The main housing of a 34.5 mm cube that is taped beside a button and presses it. Datum: middle of the taped underside; x across, y rearward, z up.

- Underside: takes a 28 mm square adhesive pad, centred.
- Front face at y -17.25: an arm's neck, 8 mm wide, passes through and sweeps z 18.1 to 32.7. Its slider plate, 12 wide and 1.3 thick, runs vertically behind the front wall and presses on it with up to 13 N.
- Gearbox: 31.4 wide, z 1.5 to 31.6, front plane at y -11.6. Two 1.6 mm thread-forming screws come from the rear at (x, z) (8.6, 3.6) and (-8.6, 29.5), and end at y -15.5.
- Rear cover: meets at y 14.25. Four barbs, 3 wide and 0.4 deep, at x ±8.4, hold 6.2 mm ahead of that seam, at top and bottom.
- Push: 18 N upward at most, at y -25.
- Indoors and garages; dropped in its box from 1 m. 200,000 a year.

Everything enters from the rear, so the shell is a five-sided box, moulded in ABS with its core drawn rearward. ABS is tough enough for a dropped housing. Walls are 1.2 mm with 0.5° draft.

The slot is 9 mm wide and runs from z 17.8 to 33.0, which leaves 0.3 mm beyond each end of the neck's sweep. Two ribs, 12.2 mm apart, guide the slider plate with 0.1 mm a side; the front wall itself takes its 13 N.

Two 3.6 mm bosses and two plain rests reach back to y -11.6 and carry the gearbox. The bosses' 1.3 mm holes take 3.9 mm of each screw, its point included. Ribs under the roof limit how far the gearbox can rise.

The barbs need undercuts at top and bottom. Windows through the base and recesses straight above them let one slide from below form all four. The adhesive pad then covers the windows.

CAD program (build123d, mm):

```python
"""Shell."""

from functools import cache
from math import radians, tan
from build123d import *

DRAFT = 0.5
WALL = 1.2
RIB = 1
PLAY = 0.1
LEAD_IN = 0.3
CUBE = 34.5
HALF = CUBE / 2
EDGE_R = 3.2  # the four edges that run from front to rear
END_R = 2.6  # round the front and the rear face
COVER_DEPTH = 3
SEAM_Y = HALF - COVER_DEPTH
FRONT_Y = -HALF + WALL  # inside of the front wall
CATCH_X = 8.4
CATCH_W = 3
CATCH_DEPTH, CATCH_FROM, CATCH_LENGTH = 0.4, 6.2, 1.5  # the barb, and its distance from the seam
CATCH_ANGLE = 50  # the holding flank slopes: about 20 N pull the cover off, and 10 N lift one side
STROKE, RISE = 12, 0.7  # the arm's whole travel, and how far its top can rise above ARM_TOP
ARM_TOP = 32
NECK_T = 2.6
OVERRUN = 0.3  # from either end of the stroke to the end of the slot
SLOT_W, SLOT_R = 9, 0.5
SLOT_TOP = ARM_TOP + RISE + OVERRUN
SLOT_BOTTOM = ARM_TOP - NECK_T + RISE - STROKE - OVERRUN
SLIDER_W = 12
SLIDER_T = 1.3
GUIDE_X = SLIDER_W / 2 + PLAY
TOP_RIB_X = 11.6
LID_Y, BOX_T, BOX_DEPTH = -11.6, 1.1, 10
BOX_REAR_Y = LID_Y + BOX_DEPTH
FLOOR_Y = BOX_REAR_Y - BOX_T
BOX_TOP = 31.6
PILOT_D = 1.3
BOSS_D = 3.6
FRAME_SCREWS = [(8.6, 3.6), (-8.6, 29.5)]
RESTS = [(14.6, 26), (-14.6, 8)]
REAR = (0, 1, 0)
HANGING = (Align.CENTER, Align.CENTER, Align.MAX)


def across(y):
    """Sketch plane at depth y, drawn in x and z; its normal points to the front."""
    return Plane.XZ.offset(-y)


def facing_front(place, y):
    """At (x, z) and depth y, with z to the front."""
    return across(y).location * Pos(*place)


def facing_rear(place, y):
    return facing_front(place, y) * Rot(180, 0, 0)


def lean(depth, angle=DRAFT):
    """What the draft takes off a wall of that depth."""
    return depth * tan(radians(angle))


def lead_in_holes(mouths, d, depth, lead=LEAD_IN, flare=0):
    """Holes that run down from the given places, chamfered at the mouth; flare widens the far end's radius."""
    with BuildPart() as holes:
        with Locations(*mouths):
            if flare:
                Cone(d / 2 + flare, d / 2, depth, align=HANGING)
            else:
                Cylinder(d / 2, depth, align=HANGING)
            Cone(d / 2, d / 2 + lead, lead, align=HANGING)
    return holes.part


@cache
def skin(inset=0):
    """The cube ahead of the cover's seam; with an inset, the room inside it."""
    with BuildPart() as cube:
        with BuildSketch(across(SEAM_Y)):
            with Locations((0, HALF)):
                RectangleRounded(CUBE - 2 * inset, CUBE - 2 * inset, EDGE_R - inset)
        extrude(amount=SEAM_Y + HALF - inset, taper=DRAFT)
        fillet(cube.faces().sort_by(Axis.Y)[0].edges(), END_R - inset)
    return cube.part


def arm_slot():
    with BuildPart() as slot:
        with BuildSketch(across(FRONT_Y + END_R)):
            with Locations((0, (SLOT_TOP + SLOT_BOTTOM) / 2)):
                RectangleRounded(SLOT_W, SLOT_TOP - SLOT_BOTTOM, SLOT_R)
        extrude(amount=2 * END_R)
    return slot.part


def catch_flank():
    """Foot and crest, in y and z, of the flank by which a lower catch holds."""
    y, z = SEAM_Y - CATCH_FROM, WALL + lean(CATCH_FROM)
    return Vector(y, z), Vector(y - CATCH_DEPTH / tan(radians(CATCH_ANGLE)), z - CATCH_DEPTH)


def catch_openings(start=0):
    """Two windows in the base, which the pad covers, and straight above them two recesses in the roof."""
    foot, crest = catch_flank()
    floor, end = crest - (foot - crest) * PLAY, foot.X - CATCH_LENGTH
    with BuildPart() as openings:
        with BuildSketch(Plane.YZ.offset(-CATCH_X), Plane.YZ.offset(CATCH_X)):
            Polygon((foot.X, start), (foot.X, CUBE - foot.Y), (floor.X, CUBE - floor.Y), (end, CUBE - floor.Y),
                    (end - LEAD_IN, CUBE - foot.Y), (end - LEAD_IN, start), align=None)
        extrude(amount=CATCH_W / 2 + 2 * PLAY, both=True)
    return openings.part


def shell_pilots():
    return lead_in_holes([facing_rear(place, LID_Y) for place in FRAME_SCREWS], PILOT_D, LID_Y - FRONT_Y)


with BuildPart() as inside:
    # Guide ribs for the slider
    with BuildSketch(across(FRONT_Y - WALL / 2)):
        with Locations(*[(side * (GUIDE_X + WALL / 2), HALF) for side in (-1, 1)]):
            Rectangle(WALL, CUBE)
    extrude(amount=WALL / 2 + SLIDER_T + 2 * PLAY, dir=REAR)
    # Screw bosses and rests, on which the gearbox stands
    with BuildSketch(across(LID_Y)):
        with Locations(*FRAME_SCREWS):
            Circle(BOSS_D / 2)
        with Locations(FRAME_SCREWS[0]):
            Rectangle(BOSS_D - RIB, BOSS_D, align=(Align.CENTER, Align.MAX))
        with Locations(*RESTS):
            Rectangle(BOSS_D + WALL, RIB)
    extrude(amount=LID_Y - FRONT_Y + WALL / 2, taper=-DRAFT)
    # Ribs under the top, which centre the gearbox
    with BuildSketch(across(FLOOR_Y)):
        with Locations(*[(side * TOP_RIB_X, BOX_TOP + 1.5 * PLAY) for side in (-1, 1)]):
            Rectangle(RIB, 2 * WALL, align=(Align.CENTER, Align.MIN))
    extrude(amount=FLOOR_Y - FRONT_Y + WALL / 2, taper=-DRAFT)
    add(skin(WALL / 2), mode=Mode.INTERSECT)

with BuildPart() as shell:
    add(skin())
    add(skin(WALL), mode=Mode.SUBTRACT)
    chamfer(shell.faces().sort_by(Axis.Y)[-1].inner_wires()[0].edges(), LEAD_IN)
    add(inside.part)
    add(arm_slot(), mode=Mode.SUBTRACT)
    add(shell_pilots(), mode=Mode.SUBTRACT)
    add(catch_openings(), mode=Mode.SUBTRACT)

result = shell.part
```
